On the nose of a diver's cart, this left-hand cheek carries one end of a tilting brush head's pivot and also the cart's only lifting point. From the pivot axis, the flat nose plate it stands on lies 63 mm behind, and reaches from 9.5 mm below to 94 mm above. A 19 mm bush sits in the cheek on the axis, with a 26 mm flange on the inner face; a disc spring 31.5 mm across rubs on the outer face. The pivot brings up to about 750 N across its axis, and must line up with a second cheek opposite. A shackle with a 10 mm pin pulls with up to 1 kN for hoisting and umbilical strain. Sea water; ten a year.

Two jobs in one plate save a separate lifting lug. It is laser-cut from 4.76 mm 316 and welded along its straight rear edge.

Around the pivot the plate reaches 16 mm down and 31 mm forward, so the spring's 15.75 mm radius finds a full seat. The top edge slopes from the front up to 41 mm above the axis, which gives a long root at the weld.

The ear is 26 mm square and stands against the nose plate, its eye 50 mm behind the pivot and 54 mm above. The 12 mm eye passes the shackle pin with room to swing. With 7 mm of rim, 1 kN gives 1,000 / (2 x 7 x 4.76) = 15 MPa. Corners away from the weld are rounded to 3 mm, so that lines don't chafe.

The 19 mm pivot hole is drilled and reamed in line with the opposite cheek after welding, as welding would pull finished holes out of line.

The model, in build123d:

```python
"""Eye cheek. The left cheek. The umbilical's strain line is shackled to its ear, and the cart is hoisted by it."""

from build123d import *

PLATE_T = 4.76
NOSE_X = 314
PROW_X = 251
CHEEK_FRONT, CHEEK_BELOW, CHEEK_KNEE, CHEEK_TOP, CHEEK_SHOULDER = 31, 16, 15, 41, -17
PIVOT_BUSH_D = 19
EYE_D, EYE_RIM = 12, 7


def outline(points, plane=Plane.XY, corner=0):
    with BuildSketch(plane) as sketch:
        with BuildLine():
            Polyline(*points, close=True)
        make_face()
        if corner:
            fillet(sketch.vertices(), corner)
    return sketch.sketch


CHEEK_ROOT = PROW_X - NOSE_X
CHEEK_EDGE = [(CHEEK_ROOT, -CHEEK_BELOW), (CHEEK_FRONT, -CHEEK_BELOW), (CHEEK_FRONT, CHEEK_KNEE), (CHEEK_SHOULDER, CHEEK_TOP)]


def make_cheek(top_edge):
    """About the pivot, with x toward the nose."""
    with BuildPart() as cheek:
        with BuildSketch() as sketch:
            add(outline([*CHEEK_EDGE, *top_edge]))
            fillet(sketch.vertices().filter_by_position(Axis.X, CHEEK_ROOT + 1, CHEEK_FRONT), 3)
        extrude(amount=PLATE_T)
        Hole(PIVOT_BUSH_D / 2)
    return cheek.part


EAR = EYE_D + 2 * EYE_RIM
EYE = (CHEEK_ROOT + EAR / 2, CHEEK_TOP + EAR / 2)

with BuildPart() as cheek:
    add(make_cheek([(CHEEK_ROOT + EAR, CHEEK_TOP), (CHEEK_ROOT + EAR, CHEEK_TOP + EAR), (CHEEK_ROOT, CHEEK_TOP + EAR)]))
    with Locations(EYE):
        Hole(EYE_D / 2)

result = cheek.part
```
